Inside a welding robot's turning turret, four cables roll round the vertical axis. The upper runs need a guide that keeps each in its lane while they roll into it and out again, pressed upward by their own spring. Two identical guides, end to end, cover 180°.

Radii are from the axis; heights are from the turret's hanging bosses, down negative.

- Cables, diameter at radius and height: 22 at 122 and -14.5; 22 at 151 and -14.5; 16 at 98.5 and -38.5; 6 at 87 and -38.5.
- Bosses: 18 across, M5 threads 13 deep, at radius 136.5, 15° and 75° from one end.
- Above the inner lanes: screw heads down to -26.5 at radius 80 to 94.
- Turret wall: radius 166. On the inside, a gear unit's body: radius 80.
- Below, standing still: surfaces at -34.5 (radius 118 to 158) and -53.5 (radius 83 to 106).
- Dry, some dust. 800 a year.

The screw heads force the inner lanes down, so the guide is a stepped roof. Its inner part lies 27 mm lower and clears the heads by 0.5 mm. The roof is 3 mm thick throughout and sits 0.5 mm above the three larger cables.

Four lips hang from it. They reach below the undersides of the cables, so none can slip into the next lane, and stop 4 mm or more above the fixed surfaces. The two large lanes are about 25 mm wide for cables of 22. The 16 and 6 mm cables share one lane of about 24 mm, which they nearly fill side by side.

The section is constant round the arc and has no undercut, so it suits a simple two-plate mould, at 800 a year. PA6 stands the little rubbing of the cables as they roll in and out. The lips taper from 2.5 to 1.6 mm and the ends lean 1.5° for release. Both screws fall on the lip between the two large lanes, which is cut away round them for the heads.

The model, in build123d:

```python
"""Harness track, as it hangs. Heights are from the floor under the robot: the bosses' faces lie at 202.5."""

import math
from collections import namedtuple
from build123d import *

CENTRE = ((0, 0),)
PITCH = {3: 0.5, 4: 0.7, 5: 0.8, 6: 1.0, 8: 1.25, 10: 1.5, 12: 1.75, 16: 2.0, 24: 3.0}
CLEAR = {3: 3.4, 4: 4.5, 5: 5.5, 6: 6.6, 8: 9, 10: 11, 16: 18}
TAP_DRILL = {3: 2.5, 4: 3.3, 5: 4.2, 6: 5.0, 8: 6.8, 10: 8.5, 12: 10.2}
DRILL_POINT, RUN_OUT = 140, 3  # degrees; pitches that a blind hole is drilled past its thread
DRAFT = math.tan(math.radians(1.5))
BUTTON_HEAD = {3: 5.7, 4: 7.6, 5: 9.5, 6: 10.5, 8: 14}
Bore = namedtuple("Bore", "axis d mouth floor at lead pointed", defaults=(CENTRE, 0, 0))  # a round seat, spot face or hole; pointed: the angle of the drill's point in which it ends
Tap = namedtuple("Tap", "axis d mouth floor at blind", defaults=(CENTRE, True))  # a thread from mouth to floor
Flat = namedtuple("Flat", "axis box mouth floor r", defaults=(0,))  # a milled face or window: u0, v0, u1, v1


def point(axis, u, v, h):
    return Vector(*{"x": (h, u, v), "y": (u, h, v), "z": (u, v, h)}[axis])


def polar(r, degrees, centre=(0, 0)):
    return centre[0] + r * math.cos(math.radians(degrees)), centre[1] + r * math.sin(math.radians(degrees))


def rounded(corners):
    """The circles (u, v, r) in the corners (u, v, r) of a polygon, counter-clockwise; r is negative in a hollow corner."""
    corners = [(*c, 0)[:3] for c in corners]
    if sum(a[0] * b[1] - a[1] * b[0] for a, b in zip(corners, corners[1:] + corners[:1])) < 0:
        corners.reverse()
    circles = []
    for before, (u, v, r), after in zip(corners[-1:] + corners[:-1], corners, corners[1:] + corners[:1]):
        a, b = (Vector(p[0] - u, p[1] - v).normalized() for p in (before, after))
        shift = (a + b) * (r / abs(a.cross(b).Z)) if r else Vector()
        circles.append((u + shift.X, v + shift.Y, math.copysign(r, b.cross(a).Z)))
    return circles


def oblong(u0, v0, u1, v1, r=0):
    return rounded([(u0, v0, r), (u1, v0, r), (u1, v1, r), (u0, v1, r)])


def contour(circles, place, inset=0):
    """The closed line that runs round the circles like a belt."""
    circles = [(u, v, r - inset) for u, v, r in circles]
    runs = []
    for a, b in zip(circles, circles[1:] + circles[:1]):
        normal = math.degrees(math.atan2(b[1] - a[1], b[0] - a[0]) - math.acos((a[2] - b[2]) / math.dist(a[:2], b[:2])))
        runs.append((normal, polar(a[2], normal, a), polar(b[2], normal, b)))
    edges = []
    for circle, (came, _, start), (goes, end, onward) in zip(circles, runs[-1:] + runs[:-1], runs):
        if math.dist(start, end) > 1e-6:
            sweep = (goes - came) % 360 - 360 * (circle[2] < 0)
            edges.append(Edge.make_three_point_arc(place(*start), place(*polar(circle[2], came + sweep / 2, circle)), place(*end)))
        if math.dist(end, onward) > 1e-6:
            edges.append(Edge.make_line(place(*end), place(*onward)))
    return Wire(edges)


def sketch(circles, axis="z", h=0, inset=0):
    return Face(contour(circles, lambda u, v: point(axis, u, v, h), inset))


def prism(circles, h0, h1, axis="z", mode=Mode.ADD, inset=0):
    extrude(sketch(circles, axis, h0, inset), h1 - h0, point(axis, 0, 0, 1), mode=mode)


def turned(profile, axis="z", at=(0, 0)):
    """A profile of corners (radius, height, rounding) revolved about the axis."""
    half = Face(contour(rounded(profile), lambda r, h: point(axis, at[0] + r, at[1], h)))
    return Solid.revolve(half, 360, Axis(point(axis, *at, 0), point(axis, 0, 0, 1)))


def sector(profile, start, end):
    """A profile of corners (radius, height, rounding) revolved about Z from one angle to another."""
    return Solid.revolve(Face(contour(rounded(profile), lambda r, h: Vector(*polar(r, start), h))), end - start, Axis.Z)


def lathe(profile, axis="z", at=CENTRE, mode=Mode.ADD):
    add([turned(profile, axis, place) for place in at], mode=mode)


def boss(d, root, tip, axis="y", at=CENTRE, mode=Mode.ADD, r=0):
    """A cast boss or pocket: d across at its tip, wider at its root."""
    lathe([(0, root), (d / 2 + DRAFT * abs(tip - root), root), (d / 2, tip, r), (0, tip)], axis, at, mode)


def cutters(f):
    """The room that a bore, thread or flat takes out of a piece."""
    if isinstance(f, Flat):
        return [Solid.extrude(sketch(oblong(*f.box, f.r), f.axis, f.mouth), point(f.axis, 0, 0, f.floor - f.mouth))]
    r, way = f.d / 2, math.copysign(1, f.floor - f.mouth)
    profile = [(0, f.mouth), (r, f.mouth), (r, f.floor), (0, f.floor)]
    if isinstance(f, Tap) and f.blind:
        core, end = TAP_DRILL[f.d] / 2, f.floor + way * RUN_OUT * PITCH[f.d]
        profile[3:] = [(core, f.floor), (core, end), (0, end + way * core / math.tan(math.radians(DRILL_POINT / 2)))]
    if isinstance(f, Bore) and f.pointed:
        profile[3] = (0, f.floor + way * r / math.tan(math.radians(f.pointed / 2)))
    if isinstance(f, Bore) and f.lead:
        profile[1:2] = [(r + f.lead, f.mouth), (r, f.mouth + way * f.lead)]
    return [turned(profile, f.axis, place) for place in f.at]


def cut(*features, frame=Location()):
    """Machines bores, threads and flats into the piece that is being built."""
    for f in features:
        add([frame * tool for tool in cutters(f)], mode=Mode.SUBTRACT)


NECK_R = 174
DIVIDERS = (109.5, 136.5)
CLAMP_R = DIVIDERS[1]
TRACK_TOP = 202.5
TRACK_WALL = 3
TRACK_SCREWS = tuple(polar(CLAMP_R, turn) for turn in (15, 75))
TRACK_STEP, TRACK_UNDER = 175.5, TRACK_TOP - TRACK_WALL
TRACK_ROOF = [(81, TRACK_STEP), (106.4, TRACK_STEP), (108.3, TRACK_TOP), (165, TRACK_TOP)]


def lip(r, root, tip):
    """The corners of a lip, from the outside inward."""
    return [(r + 1.25, root, 0.7), (r + 0.8, tip, 0.7), (r - 0.8, tip, 0.7), (r - 1.25, root, 0.7)]


TRACK = [*TRACK_ROOF, *lip(163.7, TRACK_UNDER, 172)[1:], *lip(DIVIDERS[1], TRACK_UNDER, 172), (111, TRACK_UNDER, 1), (109.4, TRACK_STEP - TRACK_WALL), *lip(108, TRACK_STEP - TRACK_WALL, 153)[1:],
         *lip(82.2, TRACK_STEP - TRACK_WALL, 155)[:3]]

with BuildPart() as part:
    add(sector(TRACK, 0, 90))
    for axis in "xy":  # draft on both ends
        prism(rounded([(0, TRACK_TOP), (0, TRACK_TOP - 60), (60 * DRAFT, TRACK_TOP - 60)]), 0, NECK_R, axis, Mode.SUBTRACT)
    boss(BUTTON_HEAD[5] + 2, TRACK_TOP - 40, TRACK_UNDER, "z", TRACK_SCREWS, Mode.SUBTRACT)
    cut(Bore("z", CLEAR[5], TRACK_TOP, TRACK_UNDER, TRACK_SCREWS))

result = part.part
```
